- Job: lead the water onto an acoustic modem's block that stands on the nose of a small underwater vehicle, and keep weed from catching on the block's front edge.
- The nose here is a cylinder of 125 mm diameter. The block is 35 mm wide and stands 8 mm above it.
- Datum: the block's front face. A radial M4 thread, 9.1 mm deep, waits in the nose 13 mm ahead of it, on the block's centre line.
- A round lamp's rim rises about 30 mm ahead of the datum. Leave the block 1 mm of air.
- Sea water to 50 m, hands and boat sides; the water's own force is slight.
- It must come off with a hex key.
- 20 a year.

Twenty small pieces with a hollow underside to fit a 125 mm cylinder suit sintered PA12: no tool, and the curve costs nothing. It is solid, so no water is trapped and depth doesn't matter.

The piece is 25 mm long, which leaves 1 mm to the block and about 5 mm to the lamp. It starts 5 mm high and reaches the block's 8 mm after another 8 mm. There the flanks lean in 18 degrees and the top corners are rounded by 3 mm, so weed slides off the piece itself. Carried on like that to the aft end, it would leave the block standing wider on each side, by 2.5 mm at the hull and 8 mm at the top, and weed could catch on those bare front edges. So its last 17 mm widen to the block's full 35 mm at the aft end, with upright flanks there and top corners that are square but for a rounding of 0.3 mm. The sides spread by 24 degrees at most, along the top, so weed still slides aft.

The ramp ends just ahead of the screw's 8.2 mm recess, so the recess has its full depth all round. Its floor lies 4 mm above the hull. An M4 button head, 2.2 mm high, sits 1.8 mm below the top, and a 12 mm screw reaches 8 mm into the nose.

The model, in FreeCAD:

```python
"""Rail toe.

x runs aft from the piece's front end, 26 mm ahead of the block's front face; z points outward from the nose's axis. The constants that end in _X count along the vehicle.
"""

import math
import FreeCAD as App
import Part
from FreeCAD import Vector

HULL_R = 62.5
MODEM_X = 150
MODEM_L = 46
MODEM_W = 35
FAIRING_SEAT = 66.5
RAIL_FOOT, RAIL_HALF, RAIL_TOP, RAIL_LEAN, RAIL_CORNER = 59, 15.5, 70.5, 18, 3
RAIL_TOE_X = 101
RAIL_TOE_SCREW_X = 114
RAIL_TOE_CORNER = 0.3  # at the aft end, which covers the block's whole front
CLEARANCE = {3: 3.4, 4: 4.5}


def polar(r, angle):
    return r * math.cos(math.radians(angle)), r * math.sin(math.radians(angle))


def cut_hull(shape, length):
    """Hollows a fairing to the hull that it lies on."""
    hull = Part.makeCylinder(HULL_R, length + 2)
    hull.Placement = App.Placement(Vector(-1, 0, 0), App.Rotation(Vector(0, 1, 0), 90))
    return shape.cut(hull)


def rail_section(x, half=RAIL_HALF, top=RAIL_TOP, lean=RAIL_LEAN, corner=RAIL_CORNER):
    height = RAIL_TOP - RAIL_FOOT
    crown = half - height * math.tan(math.radians(lean)) * half / RAIL_HALF
    r = corner * half / RAIL_HALF
    side = math.degrees(math.atan2(half - crown, height))

    # centre of the rounded corner, and the arc's start, middle and end
    cy = crown - r * math.tan(math.radians((90 - side) / 2))
    cz = top - r
    arc = []
    for angle in (side, (side + 90) / 2, 90):
        dy, dz = polar(r, angle)
        arc.append(Vector(x, cy + dy, cz + dz))
    mirrored = [Vector(p.x, -p.y, p.z) for p in reversed(arc)]

    right = Vector(x, half, top - height)
    left = Vector(x, -half, top - height)
    return Part.Wire([
        Part.LineSegment(left, right).toShape(),
        Part.LineSegment(right, arc[0]).toShape(),
        Part.Arc(*arc).toShape(),
        Part.LineSegment(arc[2], mirrored[0]).toShape(),
        Part.Arc(*mirrored).toShape(),
        Part.LineSegment(mirrored[2], left).toShape(),
    ])


def fairing_screw(shape, x, recess=8.2):
    hole = Part.makeCylinder(CLEARANCE[4] / 2, 10, Vector(x, 0, FAIRING_SEAT - 10))
    spot_face = Part.makeCylinder(recess / 2, 20, Vector(x, 0, FAIRING_SEAT))
    return shape.cut(hole).cut(spot_face)


length = MODEM_X - MODEM_L / 2 - 1 - RAIL_TOE_X
toe = Part.makeLoft([
    rail_section(0, RAIL_HALF - 1.5, RAIL_TOP - 3),
    rail_section(RAIL_TOE_SCREW_X - RAIL_TOE_X - 5),
    rail_section(length, MODEM_W / 2, lean=0, corner=RAIL_TOE_CORNER),
], True, True)
toe = cut_hull(toe, length)
toe = fairing_screw(toe, RAIL_TOE_SCREW_X - RAIL_TOE_X)

result = toe
Part.show(result)
```
